- Covers one open side between two cast legs, behind which a motor coupling turns. A 12 mm test finger must not reach it. Heights count from the tank lid.
- Legs: flat front faces, 30 mm in front of the shaft's axis and 47 to 57 mm to either side. M4 threads lie in ribs along their inner sides, 45 mm to either side, at a height of 59 mm.
- Coupling: sweeps a radius of 24 mm, from 43 to 91 mm high.
- Screws with washers stand behind the guard from 22 to 30 mm high and reach 43.5 mm forward of the axis.
- The motor's seat overhangs at 93 mm. Below, a round drum of 88 mm diameter rises to 16 mm, and the flange round it to about 9 mm.
- Nothing may stand more than 125 mm from the axis.
- Coolant splashes; removal with hand tools.
- Both sides are covered, so 20,000 a year.

The washers behind the guard reach further forward than the legs, so a flat plate will not fit. The middle is pressed out by 14.5 mm in a curve of 64 mm radius, which puts its back 44.5 mm from the axis, 1 mm clear of the washers and about 20 mm from the coupling.

Flat wings at both sides lie on the legs. The width of 102 mm laps each leg by 4 mm, and 4.5 mm holes take the M4 screws.

The guard is 66 mm high, from 22 to 88 mm above the lid. That leaves about 5 mm under the motor's seat and 6 mm over the drum, both too small for the finger. Beside the legs, where there is only the flange below, the gap is about 13 mm and lets the fingertip in. Whether it can reach the coupling is to be tested.

At 20,000 a year the guard is blanked and pressed from 0.8 mm 304, which needs no paint against splashes. Three embosses, 0.9 mm high, have sloped flanks so that the sheet forms easily.

CAD program (OpenSCAD, mm):

```openscad
// Coupling guard. y points up, from the guard's mid-height, 55 mm above the tank lid;
// z points forward, from the legs' front faces.

$fn = 96;

CLEAR = 4.5;  // M4
GUARD_W = 102;
GUARD_H = 66;
GUARD_T = 0.8;
GUARD_R = 64;
GUARD_RISE = 14.5;
WING_X = 37;
GUARD_SCREW_X = 45;
GUARD_SCREW_UP = 4;
EMBOSS = 0.9;
EMBOSSES = [[-20.5, 60, 14], [0, 25, 23], [20.5, 60, 14]];  // middle, width, height

ARC_FN = 360;  // facets of the large radii
eps = 1;

centre = GUARD_RISE - GUARD_R;

// The arched top between its flanks, with rounded shoulders.
module arch(t) {
    shoulder = 1.2 + t;
    foot = WING_X + 1.15 * t;
    low = -10;
    high = 2 * GUARD_RISE;
    offset(r = shoulder) offset(delta = -shoulder)
        intersection() {
            translate([0, centre]) circle(GUARD_R + t, $fn = ARC_FN);
            polygon([
                [-foot + low / tan(60), low],
                [foot - low / tan(60), low],
                [foot - high / tan(60), high],
                [-foot + high / tan(60), high]
            ]);
        }
}

module plan(t) {
    offset(r = -(2 - t)) offset(delta = 2 - t)
        union() {
            arch(t);
            translate([-(GUARD_W + 30) / 2, -15]) square([GUARD_W + 30, 15 + t]);
        }
}

module emboss(t, y, width, height) {
    r = GUARD_R + t;
    flank = 0.41 * t;
    slope = asin(width / 2 / GUARD_R) + 45;
    reach = GUARD_R * cos(45) + t;
    half = height / 2 + flank;
    intersection() {
        translate([0, y, centre]) rotate([-90, 0, 0])
            rotate_extrude($fn = ARC_FN)
                polygon([
                    [r - EMBOSS, -half - EMBOSS],
                    [r + EMBOSS, -half + EMBOSS],
                    [r + EMBOSS, half - EMBOSS],
                    [r - EMBOSS, half + EMBOSS]
                ]);
        // its sloped ends
        rotate([90, 0, 0]) linear_extrude(2 * GUARD_H, center = true)
            polygon([
                [-reach / sin(slope), centre],
                [reach / sin(slope), centre],
                [0, centre + reach / cos(slope)]
            ]);
    }
}

// All that lies behind the guard's face, taken t above its back.
module guard_form(t) {
    union() {
        rotate([90, 0, 0]) linear_extrude(GUARD_H + 30, center = true) plan(t);
        for (e = EMBOSSES) emboss(t, e[0], e[1], e[2]);
    }
}

module guard() {
    difference() {
        intersection() {
            translate([0, 0, -eps]) linear_extrude(2 * GUARD_RISE + eps)
                difference() {
                    offset(r = 4) square([GUARD_W - 8, GUARD_H - 8], center = true);
                    for (x = [-GUARD_SCREW_X, GUARD_SCREW_X])
                        translate([x, GUARD_SCREW_UP]) circle(CLEAR / 2);
                }
            guard_form(GUARD_T);
        }
        guard_form(0);
    }
}

guard();
```
